- The foot of a roughness tester's probe. It slides on the measured face and is the reference for the stylus beside it.
- Datum: stylus axis x = 0, work z = 0; the probe is drawn towards +x (mm).
- Seat: a flat on the probe's head at z 1.5, x -3.3 to 1.3, 2.7 wide.
- Stylus: a 0.4 shank that moves up and down through the foot and touches the work at x = 0.
- Rides on flat faces and along the wall of a 6 mm bore.
- Presses with about 0.3 N, over 17.5 mm a trace, on steel, cast iron and aluminium, often dry.
- It must bridge the roughness, not follow it, and must not scratch finished faces.
- 1,500 a year.

A foot that wears flat or picks up aluminium would spoil both the reading and the customer's part. Sapphire is harder than any of these metals and takes a fine polish. It is sawn from crystal, then drilled and ground with diamond.

Along the trace the sole has a 48 mm radius, large enough to rest on the peaks. Its crown is at x -1.3, so the contact is on unbroken surface and not on the edge of the stylus hole. At the stylus the sole stands only 1.3² / 96 = 0.018 mm off the work.

Across, the radius is 2.5 mm, less than the bore's 3 mm, so it touches on its centre line there too.

The hole is 1 mm, which leaves 0.3 mm round the shank. The body is 4.1 x 2.4 mm and sits within its seat. Both ends of the sole are rounded to 0.5 mm.

CAD program (OpenSCAD, mm):

```openscad
// Skid. A shoe with rounded ends that rides on its unbroken crown, on the -x side of the stylus; across, it is rounder than a 5.5 bore.

$fn = 96;
eps = 0.01;

HEAD_L = 8;
STYLUS_HOLE = 1;
SKID_R = 48;
SKID_CROSS_R = 2.5;
SKID_END_R = 0.5;
SKID_APEX = -1.3;
SKID_XS = [-2.8, 1.3];
SKID_W = 2.4;
SKID_H = 1.5;

// Side view points are [x, z].
crown = [SKID_APEX, SKID_R];
front = end_centre(SKID_XS[0] + SKID_END_R);
rear = end_centre(SKID_XS[1] - SKID_END_R);
front_a = crown_angle(front);
rear_a = crown_angle(rear);

// Centre of an end rounding that is tangent to the crown
function end_centre(x) =
    [x, SKID_R - sqrt(pow(SKID_R - SKID_END_R, 2) - pow(x - SKID_APEX, 2))];

function crown_angle(p) = atan2(p[1] - crown[1], p[0] - crown[0]);

function arc_point(c, r, a) = c + r * [cos(a), sin(a)];

function arc(c, r, a0, a1, n = 24) =
    [for (i = [0 : n]) arc_point(c, r, a0 + (a1 - a0) * i / n)];

side = concat(
    arc(front, SKID_END_R, -180, front_a),
    [for (i = [1 : 31]) arc_point(crown, SKID_R, front_a + (rear_a - front_a) * i / 32)],
    arc(rear, SKID_END_R, rear_a, 0),
    [[SKID_XS[1], SKID_CROSS_R], [SKID_XS[0], SKID_CROSS_R]]
);

module skid() {
    difference() {
        intersection() {
            translate([0, 0, SKID_CROSS_R])
                rotate([0, 90, 0])
                    rotate_extrude()
                        polygon([for (p = side) [SKID_CROSS_R - p[1], p[0]]]);
            cube([HEAD_L, SKID_W, 2 * SKID_H], center = true);
        }
        cylinder(h = 2 * SKID_H + 2 * eps, d = STYLUS_HOLE, center = true);
    }
}

skid();
```
